In a small hinged locket, the lid is a thin dome, closed toward the seam by this part. It frames the picture, carries half the hinge and receives the catch. Datum: body centre, seam at z = 0, z into the lid, hinge toward −y.

- Dome: outer radius 9 mm, foot at z = 0.4. Its inside radius is 8.52 there and 8.28 at z = 0.64. It needs centring.
- Picture film, 13.7 × 0.125 mm, is held behind this part and kept central. At least 11 mm must show.
- Hinge axis at y = −8.35, z = 0, with 1.5 mm tubes. Those from x = ±1.75 outward are fixed to this part; the one between turns freely. The hinge ends at x = ±4.6 on the axis, mitred 35 degrees, longer inboard.
- Bearer: a grooved strip that backs the tubes. It stands on this part at z = 0.4, from the tubes to y = −6.9, and its ends follow the hinge's mitre. It is soldered to this part, the dome and the outer tubes.
- Catch pin at y = 7.6: 0.9 mm shank up to z = 0.15, widening to a 1.1 mm head at z = 0.55. The hinge yields sideways at about 170 N/mm (estimate).
- Opening the lid takes 3 to 10 N.
- Torch soldered, silver look, no nickel; 20,000 yearly.

A flat ring does all of this, so it is pierced, half-sheared and blanked from 0.4 mm brass C260 in a progressive die, and silver plated after soldering.

The 13 mm window leaves a 0.35 mm lip over the film. Four pegs, 1.35 mm across and 0.24 mm high, are pushed up from the sheet itself. Their inner sides stand 0.05 mm off the film and their outer sides about 0.03 mm inside the dome, so they centre both. The web to the window is one sheet thickness.

Along the hinge, the edge touches the outer tubes and steps back 0.15 mm beside the middle one, which must turn.

The catch hole is 1.15 mm, centred at y = 7.685. Its edge then lies 0.06 mm under the pin's head: 0.06 × 170 gives about 10 N sideways, and roughly half of that to lift. It is drilled last, from the pin's mark, since soldering errors would swamp 0.06 mm. A 1.4 mm countersink leads the head in.

CAD program (CadQuery, mm):

```python
"""Front rim."""

from math import acos, cos, degrees, radians, sin, tan
import cadquery as cq

SHEET = 0.4
GAP = 0.05  # room for solder, and for what must pass
BODY_R = 9
EDGE_BREAK = 0.1
CORNER_R = 0.3
WINDOW_D = 13
HINGE_Y = -8.35
HINGE_L = 9.2
TUBE_D = 1.5
MIDDLE_L = 3.4
MITRE = 35
RELIEF, RELIEF_SLOPE = 0.15, 30  # a rim touches its own knuckles, and stands back from the others
CATCH_Y = 7.6
CATCH_HEAD_D = 1.1
CATCH_HOLE_D = 1.15  # drilled from the pin's mark once the halves are hinged
CATCH_MOUTH_D = 1.4  # a countersink that leads the head into the hole
CATCH_GRIP = 0.06  # the head overhangs the hole's edge; shut, its cone still presses on it and takes up the hinge's play
CATCH_HOLE_Y = CATCH_Y - CATCH_HEAD_D / 2 + CATCH_GRIP + CATCH_HOLE_D / 2
INSERT_D = 13.7
PEGS, PEG_D, PEG_H = 4, 1.35, 0.24  # half-sheared in the rims: they centre the inserts within and the shell without
PEG_R = INSERT_D / 2 + GAP + PEG_D / 2


def mitre_x(y):
    """Where the bevel of the hinge's end crosses y."""
    return HINGE_L / 2 + (y - HINGE_Y) * tan(radians(MITRE))


def rim_plan():
    """A rim's outline, with ears under the bearer and a stepped edge along the knuckles."""
    seat = HINGE_Y + TUBE_D / 2
    step_x = MIDDLE_L / 2 + 3 * RELIEF
    step_top_x = step_x - RELIEF / tan(radians(RELIEF_SLOPE))
    # the ear's bevel runs into the round edge at this angle below the x axis
    ear = radians(MITRE + degrees(acos(mitre_x(0) * cos(radians(MITRE)) / BODY_R)))
    ear_x, ear_y = BODY_R * cos(ear), -BODY_R * sin(ear)
    return (
        cq.Workplane("XY")
        .moveTo(-mitre_x(seat), seat)
        .lineTo(-step_x, seat)
        .lineTo(-step_top_x, seat + RELIEF)
        .lineTo(step_top_x, seat + RELIEF)
        .lineTo(step_x, seat)
        .lineTo(mitre_x(seat), seat)
        .lineTo(ear_x, ear_y)
        .threePointArc((0, BODY_R), (-ear_x, ear_y))
        .close()
    )


pegs = (
    cq.Workplane("XY")
    .polarArray(PEG_R, 180 / PEGS, 360, PEGS)
    .circle(PEG_D / 2)
    .extrude(PEG_H)
)

rim = (
    rim_plan()
    .extrude(SHEET)
    .edges("|Z")
    .fillet(CORNER_R)
    .faces("<Z")
    .edges()
    .fillet(EDGE_BREAK)
    .cut(cq.Workplane("XY").circle(WINDOW_D / 2).extrude(SHEET))
    .union(pegs.translate((0, 0, SHEET)))
    .cut(pegs)
)

result = (
    rim.faces("<Z")
    .workplane(origin=(0, CATCH_HOLE_Y, 0))
    .cskHole(CATCH_HOLE_D, CATCH_MOUTH_D, 90)
)
```
